The head roller of a bag table needs a through shaft. All places count along the shaft from the roller's middle, with minus toward the drive.

- Three steel discs, 16 mm thick with 25.1 mm bores, sit at −477, 0 and +477 mm and must turn with the shaft for good.
- Flange bearings of 25 mm bore are centred at ±544 mm. Their inner rings reach 20 mm outward and are held by set screws.
- A gearbox with a 25 mm hollow shaft and an 8 mm keyway hangs on the shaft, centred at −604 mm. Its hollow shaft ends at −654 mm.
- Torque is 33 N m, with peaks of 60. The belt pulls with up to 1,700 N in all.
- Dusty air, slow running.
- 20 are needed each year.

Everything on this shaft has a 25 mm bore, so plain 25 mm bright bar fits without turning. The discs are welded on, which rules out a medium-carbon shaft steel that hardens and cracks beside the weld. S355 welds well.

Half the belt's pull acts at each end disc, 67 mm from the bearing: 850 N × 0.067 m = 57 N m. Over 1,534 mm³ that is 37 MPa. The peak torque adds 20 MPa of shear.

The bar is sawn from −656 to +568 mm, 1,224 mm in all. It ends 2 mm past the gearbox's hollow shaft and 4 mm past the far bearing ring. One key seat, 8 mm wide, 4 mm deep and 56 mm long, is milled at the gearbox. The ends are deburred by 0.3 mm so that the bearings slide on. The seats stay unpainted.

The part in FreeCAD (millimetres):

```python
"""Table shaft."""

import FreeCAD as App
import Part
from FreeCAD import Vector

RIGHT = Vector(1, 0, 0)
BACK = Vector(0, 1, 0)
KEY = {14: (5, 5, 3), 19: (6, 6, 3.5), 25: (8, 7, 4), 50: (14, 9, 5.5)}  # DIN 6885: width, height, depth in the shaft
DEBURRED = 0.3
SHAFT_D = 25
WORM_ARM_FACE = 76
TABLE_TUBE = (50, 70, 3)
TABLE_RAIL_X = 491
TABLE_OUTER_X = TABLE_RAIL_X + TABLE_TUBE[0] / 2
CHEEK_T = 12
CHEEK_X = TABLE_OUTER_X + CHEEK_T
TABLE_GEAR_X = -CHEEK_X - WORM_ARM_FACE
TABLE_SHAFT_X = (TABLE_GEAR_X - 52, CHEEK_X + 40)
GEAR_KEY_L = 56


def key_outline(shaft, length):
    r = KEY[shaft][0] / 2
    x = length / 2 - r
    return Part.Face(Part.Wire([
        Part.LineSegment(Vector(-x, -r, 0), Vector(x, -r, 0)).toShape(),
        Part.Arc(Vector(x, -r, 0), Vector(x + r, 0, 0), Vector(x, r, 0)).toShape(),
        Part.LineSegment(Vector(x, r, 0), Vector(-x, r, 0)).toShape(),
        Part.Arc(Vector(-x, r, 0), Vector(-x - r, 0, 0), Vector(-x, -r, 0)).toShape(),
    ]))


def key_seat(shaft, z):
    """Where a key lies on the +x side of a shaft along z."""
    return App.Placement(Vector(shaft / 2 - KEY[shaft][2], 0, z), App.Rotation(BACK, 90))


def make_table_shaft():
    start, end = TABLE_SHAFT_X
    shaft = Part.makeCylinder(SHAFT_D / 2, end - start, Vector(0, 0, start))  # bright bar h9
    shaft = shaft.makeChamfer(DEBURRED, [e for e in shaft.Edges if isinstance(e.Curve, Part.Circle)])
    key = key_outline(SHAFT_D, GEAR_KEY_L)
    key.Placement = key_seat(SHAFT_D, TABLE_GEAR_X)
    return shaft.cut(key.extrude(RIGHT * SHAFT_D))


result = make_table_shaft()
Part.show(result)
```
